Design the rear wing of a toy racing car that also flies, 200,000 a year. Take as datum the point on the floor under the axis about which the two rear rotor rings tilt, on the car's centre line: the axis is 28 mm up, and the rings sweep a radius of 26.8 mm round it on both sides of the car, reaching in to 19 mm from the centre line. The wing mounts in two round sockets 24.1 mm behind the datum and 8 mm either side, 3.4 mm wide at their floors, which are 22 mm up and let a 1.4 mm tapping screw through from below, to stand 3.35 mm above them; the deck round them slopes from 25.3 mm high at 17.7 mm behind to 29.6 mm at 31.7 mm behind. Nothing may reach further back than 60 mm. It sees only handling and tumbles, and should be light.

The wing will be bent in every tumble, so it is polypropylene, injection moulded in one piece with its end plates and posts.

The rings decide where it can start. The front lower corner of the end plates lies 27.1 mm behind the tilt axis and 6.9 mm above it, which is 28.0 mm away and leaves about 1.2 mm to the sweep. From there the blade runs back and up. It spans 87 mm over the plates, and is 1 mm thick at its leading edge, with steps on top that read as separate flaps.

Two posts 1.6 mm thick carry it, with feet cut to the slope of the deck. Under each a 3.2 mm boss drops into its socket and takes the screw in a 1.1 mm pilot hole, so no fastener shows from above. The end plates thin by 1.2 degrees both ways from the parting line, and the posts have draft too, so the wing leaves a mould without slides.

The part in CadQuery (millimetres):

```python
"""Rear wing. x points to the car's tail, and the brief's datum lies at x = 57.3; z is the height above the floor."""

import math
import cadquery as cq

SHUT_OFF = 3  # lean of the line across each post, where the halves of the mould shut on each other
PILOT = 1.1
BOSS_D = 3.2
GRIP = 4.8
TAIL_X = 89
TAIL_Z = 25.3
SCOOP_X = 75
SCOOP_Z = 29.6
END_PLATE_T = 2.7
SPOILER = [(84.7, 36.2), (91.6, 38.1), (92.1, 38.9), (97.4, 39.9), (98.3, 41.7), (99.4, 41.7)]  # top of the rear wing
SPOILER_UNDER = [(84.7, 35.2), (99.4, 39.3)]
SPOILER_Y, SPOILER_RIB_Y = 43.5, 11
SPOILER_PLATE = [(84.4, 34.9), (84.5, 41), (97.6, 46.8), (100.4, 46.8), (101.4, 40.2), (101.2, 38), (91, 34.9)]
POST_Y, POST_T, POST_XS = 8, 1.6, (79, 87.4)
FOOT_X = 81.4
FOOT_Z = 22
FOOT_FLOOR = 0.8


def tan(degrees):
    return math.tan(math.radians(degrees))


def between(points, x):
    """The height at x of a line through two (x, height) points."""
    (x0, z0), (x1, z1) = points
    return z0 + (z1 - z0) * (x - x0) / (x1 - x0)


def across(points, y0, y1):
    """An outline in (x, z), drawn from y0 to y1."""
    return cq.Workplane("XZ", origin=(0, y0, 0)).polyline(points).close().extrude(y0 - y1)


def plate(profile, y, t):
    """An end plate of thickness t inside y, which thins both ways from its parting line."""
    lean = 14 * tan(1.2)
    x0, x1 = 82, 104

    def hexagon(x):
        z = between(SPOILER_UNDER, x) + 0.4
        return [(y - t, z), (y - t + lean, z - 14), (y - lean, z - 14), (y, z), (y - lean, z + 14), (y - t + lean, z + 14)]

    drafted = (
        cq.Workplane("YZ", origin=(x0, 0, 0))
        .polyline(hexagon(x0)).close()
        .workplane(offset=x1 - x0)
        .polyline(hexagon(x1)).close()
        .loft(ruled=True)
    )
    return across(profile, y - t - 1, y + 1).intersect(drafted)


def slab(z0, z1, t0, t1):
    """A slab along a post, of thickness t0 at z0 and t1 at z1."""
    return (
        cq.Workplane("XY", origin=(82.5, POST_Y, z0))
        .rect(25, t0)
        .workplane(offset=z1 - z0)
        .rect(25, t1)
        .loft(ruled=True)
    )


def scoop_z(x):
    return between([(SCOOP_X, TAIL_Z), (TAIL_X, SCOOP_Z)], x)


def split_x(z):
    """A leaning line in (x, z): ahead of it a post of the rear wing thins upward, behind it downward."""
    x = SPOILER_UNDER[0][0] - 1.3
    return x + (z - scoop_z(x)) * tan(SHUT_OFF)


(x0, x1), (lead, _) = POST_XS, SPOILER_UNDER

wing = across(SPOILER_UNDER + SPOILER[::-1], 1 - SPOILER_Y, SPOILER_Y - 1)
wing = wing.cut(
    cq.Workplane("XY", origin=(0, 0, 30))
    .polyline([(83.4, -6.6), (85.6, -4.4), (85.6, 4.4), (83.4, 6.6)]).close()
    .extrude(15)
)
wing = wing.cut(cq.Workplane("XY").box(5, 12.8, 4.5, centered=(False, True, False)).translate((96, 0, 40.5)))

end_plate = plate(SPOILER_PLATE, SPOILER_Y, END_PLATE_T)
rib = across([(85.1, 35.9), (85.2, 37.1), (92.2, 39.1), (92.2, 37.8)], SPOILER_RIB_Y - 0.5, SPOILER_RIB_Y + 0.5)

blade = across(
    [(x0, scoop_z(x0)), (lead[0] - 1.2, lead[1] + 0.1), (lead[0] + 0.2, lead[1] + 0.5), (90, 37.1), (x1, scoop_z(x1))],
    POST_Y - 2,
    POST_Y + 2,
)
ahead = across([(60, 20), (split_x(20), 20), (split_x(40), 40), (60, 40)], 0, 2 * POST_Y)
front = slab(26, 36, POST_T + 2 * 10 * tan(0.6), POST_T).intersect(ahead)
rear = slab(26, 38, POST_T, POST_T + 2 * 12 * tan(0.6)).cut(ahead)
post = blade.intersect(front.union(rear))

# through chassis and shell into the rear wing
height = SCOOP_Z - FOOT_Z
boss = cq.Workplane(
    obj=cq.Solid.makeCone(BOSS_D / 2, BOSS_D / 2 + height * tan(0.7), height, cq.Vector(FOOT_X, POST_Y, FOOT_Z))
)
under_scoop = across([(x0, scoop_z(x0)), (x1, scoop_z(x1)), (x1, FOOT_Z - 5), (x0, FOOT_Z - 5)], 0, 2 * POST_Y)
end = FOOT_Z + GRIP - FOOT_FLOOR
# a blind hole with a lead-in at its mouth
bore = (
    cq.Workplane("XZ", origin=(FOOT_X, POST_Y, 0))
    .polyline([
        (0, FOOT_Z - 1),
        (PILOT / 2 + 0.25, FOOT_Z - 1),
        (PILOT / 2 + 0.25, FOOT_Z),
        (PILOT / 2, FOOT_Z + 0.35),
        (PILOT / 2, end),
        (0, end),
    ])
    .close()
    .revolve(360, (0, 0, 0), (0, 1, 0))
)
foot = boss.intersect(under_scoop).cut(bore)

for shape in (end_plate, rib, post, foot):
    wing = wing.union(shape).union(shape.mirror("XZ"))

result = wing
```
